Background: a leak sensing cable passes under 1 mA at 5 V through two pins in its male connector. That makes 10,000 pins a year.

Requirements, from the floor of the shell's rear cup, forward positive:
- The shell's web has a 2.77 mm hole from 0 to 3.95. The pin goes in from behind, must stop at 0 and must stay put when coupled by hand.
- The mating socket takes a 1.5 mm pin through a 2 mm entry hole. It needs the tip at 9, without sharp edges.
- The cup is 9.7 mm across at the floor and 14 mm deep; two pins stand 5.6 mm apart in it.
- A 0.3 mm wire core is soldered on 5 mm behind the cup's mouth, and the joint is then moulded in.
- Damp air, −10 to 70 °C.

Turning this stepped shape from bar would waste much of the metal, so I cold head the pin from brass C260 wire. Gold plating keeps the contact clean, since less than a milliamp won't break through an oxide film.

The front is 1.5 mm across with a 0.6 mm tip radius, and stands 5.05 mm out of the web. Behind it a 2.8 mm seat, 3 mm long, presses into the 2.77 mm hole, led in by a 0.9 mm cone. Left plain, this seat isn't sure to stay put: it has 0.03 mm of interference, and a moulded hole that comes out 0.05 mm wide leaves it 0.02 mm loose. So I have a straight knurl of 24 teeth rolled on it from 0.2 to 1.5, up to 2.95 mm across, which keeps 0.13 mm of interference even in that wide hole; the rest of the seat stays plain. A 3.9 mm collar stops it; at 2.8 mm off centre it reaches 4.75 mm, just inside the cup's 4.85 mm radius.

The stem is long for the sake of the soldering iron: 2 mm thick, ending at −19, clear of the tail. Its end has a 1.2 mm bore, 3.5 mm deep, which leaves a 0.4 mm wall. A 0.6 mm slot across it lets the air out and shows the solder.

CAD program (CadQuery, mm):

```python
"""Pin."""

import cadquery as cq

TAIL_Z = -5
MALE_CUP_Z = 9
PIN_D, PIN_L, PIN_TIP_R = 1.5, 9, 0.6
SHANK_D, SHANK_L, SHANK_LEAD = 2.8, 3, 0.9  # press seat
KNURL_D, KNURL_ZS, KNURL_TEETH = 2.95, (0.2, 1.5), 24  # straight, rolled; it bites into the hole
STOP_D, STOP_L = 3.9, 0.8
STEM_D, STEM_ROOT = 2, 0.2
LUG_Z = TAIL_Z - 5  # the stem's end; like TAIL_Z (the cup's mouth) and MALE_CUP_Z (its floor), counted from a plane 9 mm behind that floor
LUG_BORE, LUG_DEPTH, LUG_SLOT = 1.2, 3.5, (0.6, 2.5)  # solder cup, slotted so that it vents and its fill shows


def stem_outline(cup_z):
    """What pin and socket share, as radius and level: stem, stop collar and press seat."""
    return [(STEM_D / 2, LUG_Z - cup_z), (STEM_D / 2, -STOP_L - STEM_ROOT), (STEM_D / 2 + STEM_ROOT, -STOP_L), (STOP_D / 2, -STOP_L),
            (STOP_D / 2, 0), (SHANK_D / 2, 0), (SHANK_D / 2, SHANK_L)]


def stem(cup_z, front_d):
    """A contact up to the cone that leads its seat in, with the solder cup full."""
    return (
        cq.Workplane("XZ")
        .polyline([(0, LUG_Z - cup_z), *stem_outline(cup_z), (front_d / 2, SHANK_L + SHANK_LEAD), (0, SHANK_L + SHANK_LEAD)])
        .close()
        .revolve(360, (0, 0, 0), (0, 1, 0))
    )


def solder_cup(cup_z):
    slot_width, slot_depth = LUG_SLOT
    end = cq.Workplane("XY", origin=(0, 0, LUG_Z - cup_z))
    bore = end.circle(LUG_BORE / 2).extrude(LUG_DEPTH)
    slot = end.rect(2 * STEM_D, slot_width).extrude(slot_depth)
    return bore.union(slot)


def knurl():
    """The knurl's teeth, as square bars sunk in the seat with one corner out; the shallow valleys between them are left out."""
    bar = 2 * (KNURL_D - SHANK_D)  # across its corners
    start, end = KNURL_ZS
    return (
        cq.Workplane("XY", origin=(0, 0, start))
        .polarArray((KNURL_D - bar) / 2, 0, 360, KNURL_TEETH)
        .polygon(4, bar)
        .extrude(end - start)
    )


rear, cup = stem(MALE_CUP_Z, PIN_D), solder_cup(MALE_CUP_Z)
pin = (
    cq.Workplane("XY")
    .circle(PIN_D / 2)
    .extrude(PIN_L)
    .faces(">Z")
    .edges()
    .fillet(PIN_TIP_R)
    .union(rear)
    .union(knurl())
    .cut(cup)
)

result = pin
```
